- Protects the control panel of a lifting magnet from swinging plates, falling chain and dripping water, while an operator reaches the buttons from the front.
- 30 a year, for a steel yard.
- Datum: the foot of a flat upright wall, at the panel's centre line, where it meets a steel deck.
- The panel is 220 mm wide and 140 mm high, centred 101 mm above the deck. Its tallest knob stands 47.5 mm out from the wall.
- The wall's flat part is 301 mm wide and 210 mm high; a lid lies above it.
- On the deck, a rating plate begins 61 mm in front of the wall and must stay readable.

The knob needs more than 47.5 mm of cover and the rating plate allows 61 mm. A depth of 57 mm shields the knob by 9.5 mm and stays 4 mm clear of the plate.

The hood is an open frame of roof and two cheeks, bent from one 6 mm flat bar of mild steel. Two bends of 8 mm inside radius replace two corner welds, and the thick bar takes knocks without ribs. The cheeks stand on the deck, and the back edge lies on the wall, so it can be welded along both.

Inside it is 234 mm wide, 7 mm more than the panel on each side, so the panel comes out past it. The roof's top is 208 mm up, just under the wall's top edge, and leaves the lid free. Its underside is 31 mm above the panel, which gives fingers room at the upper buttons.

The part in OpenSCAD (millimetres):

```openscad
// Hood, drawn lying on its back edge. The origin is the datum: x runs along the wall, y up from the deck, z out from the wall.

$fn = 96;

hood_w = 246;
hood_h = 208;
hood_depth = 57;
hood_t = 6;
hood_r = 8;

eps = 0.01;

// A rectangle that stands on the x axis, with round upper corners.
module arch(width, height, radius) {
    hull() {
        translate([-width / 2, 0])
            square([width, height - radius]);
        for (side = [-1, 1])
            translate([side * (width / 2 - radius), height - radius])
                circle(radius);
    }
}

linear_extrude(hood_depth)
    difference() {
        arch(hood_w, hood_h, hood_r + hood_t);
        arch(hood_w - 2 * hood_t, hood_h - hood_t, hood_r);
        // The hood is open at the deck.
        translate([-hood_w / 2 + hood_t, -eps])
            square([hood_w - 2 * hood_t, 2 * eps]);
    }
```
